One part has two jobs here: it anchors the breaker's opening spring and props the shelf that carries the oil damper. y counts from the frame's pole-side face, z from the floor, x from the middle pole.

It grows out of the lower beam, a channel open to the back. Inside, the channel spans z = 209 to 324 and y = 5 to 40, with 5 mm bend radii.

The spring's bracket, a 10 mm plate 32 mm wide, butts against the plane x = -174.3. Its end is centred on y = 57, z = 287 and tilted 18° from level. The spring pulls it with 1,160 N at x = -140, upward and 18° toward the back.

The shelf's underside is at z = 572, between flanges at x = -209 and -167. It wants support near y = 105. Allow 10 kN downward there at each opening, 10,000 times. The damper's nuts begin at y = 131.

Quantity: 500 a year.

Both loads act within 40 mm of one upright plane, so a single flat plate can carry both to the beam. I cut it from 8 mm S235 by laser and weld it in. It needs no bends.

Its foot fills the beam as a rib, 115 mm high, and touches web and both flanges. The two inner corners are cut off by 6 mm to clear the beam's bend radii.

From there a strut rises to the shelf. It is 26 mm wide at the top, from y = 92 to 118, which leaves 13 mm to the damper's nuts. Because the beam ends at y = 40 and the load comes down at 105, the strut leans and is also bent. So it widens to 46 mm at z = 324: 10,000 x 32 / 2,800 + 10,000 / 367 = 141 MPa, below the yield of 235.

The spring's bracket lands on the broad part between foot and strut. The outer corner there is rounded to 40 mm, the one above the beam to 8 mm.

The part in build123d (millimetres):

```python
"""Spring lug. Here x and y are the brief's y and z; the thickness runs along z, whose zero is the brief's x = -182.3."""

from build123d import *

CHANNEL_FLANGE = 38
CHANNEL_WALL = 4
BEAM_H, BEAM_DEPTH, BEAM_T, LOWER_BEAM_Z, UPPER_BEAM_Z = 125, 40, 5, 204, 533
OPENING_ANCHOR, LUG_T, STRUT_Y = (70, 328), 8, (92, 118)
TENSION_DROP = 38
TENSION_T = 10
SHELF_Z = UPPER_BEAM_Z + BEAM_T + CHANNEL_FLANGE


def outline(corners, plane=Plane.XY):
    """A polygon; a third number rounds that corner."""
    with BuildSketch() as sketch:
        with BuildLine():
            Polyline([corner[:2] for corner in corners], close=True)
        make_face()
        for x, y, radius in (corner for corner in corners if len(corner) == 3):
            fillet(sketch.vertices().sort_by_distance((x, y, 0))[0], radius)
    face = sketch.face()
    return plane * (face if face.normal_at().Z > 0 else -face)


low, high, top, (front, back) = LOWER_BEAM_Z + BEAM_T, LOWER_BEAM_Z + BEAM_H - BEAM_T, SHELF_Z - CHANNEL_WALL, STRUT_Y
with BuildPart() as lug:
    extrude(outline([(BEAM_T, low + 6), (BEAM_T + 6, low), (BEAM_DEPTH, low), (front, OPENING_ANCHOR[1] - TENSION_DROP - TENSION_T, 40), (back, top), (front, top),
                     (BEAM_DEPTH + 10, high, 8), (BEAM_T + 6, high), (BEAM_T, high - 6)]), LUG_T)

result = lug.part
```
